Needed: the hub of an undriven, steered front wheel on a slow service vehicle, 100 a year.

Measured from the wheel's mid-plane along the axle:
- The rim's steel disc is 6 mm thick, centred on the mid-plane. It has a 68 mm centre hole and four M12 bolt holes on a 100 mm circle. The bolts go in from one side only.
- The hub runs on two sealed ball bearings, 25 × 52 × 15. The axle stands still; a spacer between the inner rings sets their distance.
- The supports at both ends of the axle are 85 mm from the mid-plane.
- Wheel load: 3,600 N, doubled over bumps. In turns, 1,800 N sideways at the tread, 205 mm from the axis.
- Speed: about 100 rpm. Rain, grit and road salt.

Side force decides the length. 1,800 N at 205 mm tips the wheel with 369 N·m. I make the hub 90 mm long with a bearing at each end, so their centres are 75 mm apart and each takes 4.9 kN from tipping, on top of half the wheel load. A shorter hub would raise that.

It is turned from C45 round bar and drilled through. At 100 a year a forging die would not pay. Hollow bar would save boring, but when it is thick enough for the flange its usual bores are over 60 mm, too wide for the 52 mm seats. Each 15 mm seat is bored just under 52 mm for a tight fit, because the outer rings turn under a load that stands still. The 46 mm bore between them leaves a shoulder for each bearing.

Outside, 67.9 mm centres the rim. The wall over the bearings is then 8 mm. The flange is 128 mm across and 14 mm thick, tapped for the M12 bolts, so the thread is longer than the bolt's diameter and no nuts are needed. Zinc plating slows rust from the salt. The bearing seats are plugged in the bath: 10 µm of zinc would narrow them by 20 µm, most of the 30 µm that N7 allows.

The model, in CadQuery:

```python
"""Front hub."""

import cadquery as cq

WHEEL_PCD, WHEEL_PILOT, RIM_DISC = 100, 68, 6
HUB_HALF = 45
WHEEL_BEARING = (25, 52, 15)

seat, width = WHEEL_BEARING[1] - 0.01, WHEEL_BEARING[2]  # N7, for 6205
flange = -RIM_DISC / 2

disc = cq.Workplane("XY", origin=(0, 0, flange)).circle(128 / 2).extrude(-14)
bolt_holes = (
    cq.Workplane("XY", origin=(0, 0, flange))
    .polarArray(WHEEL_PCD / 2, 45, 360, 4)
    .circle(12 / 2)
    .extrude(-14)
)

hub = (
    cq.Workplane("XY")
    .cylinder(2 * HUB_HALF, (WHEEL_PILOT - 0.1) / 2)
    .union(disc)
    # bearing seats at both ends, with a shoulder between them
    .faces(">Z").workplane(origin=(0, 0, 0)).cboreHole(seat - 6, seat, width)
    .faces("<Z").workplane(origin=(0, 0, 0)).hole(seat, width)
    # ends and mouths
    .faces("<Z or >Z").edges().chamfer(0.6)
    .cut(bolt_holes)
)

result = hub
```
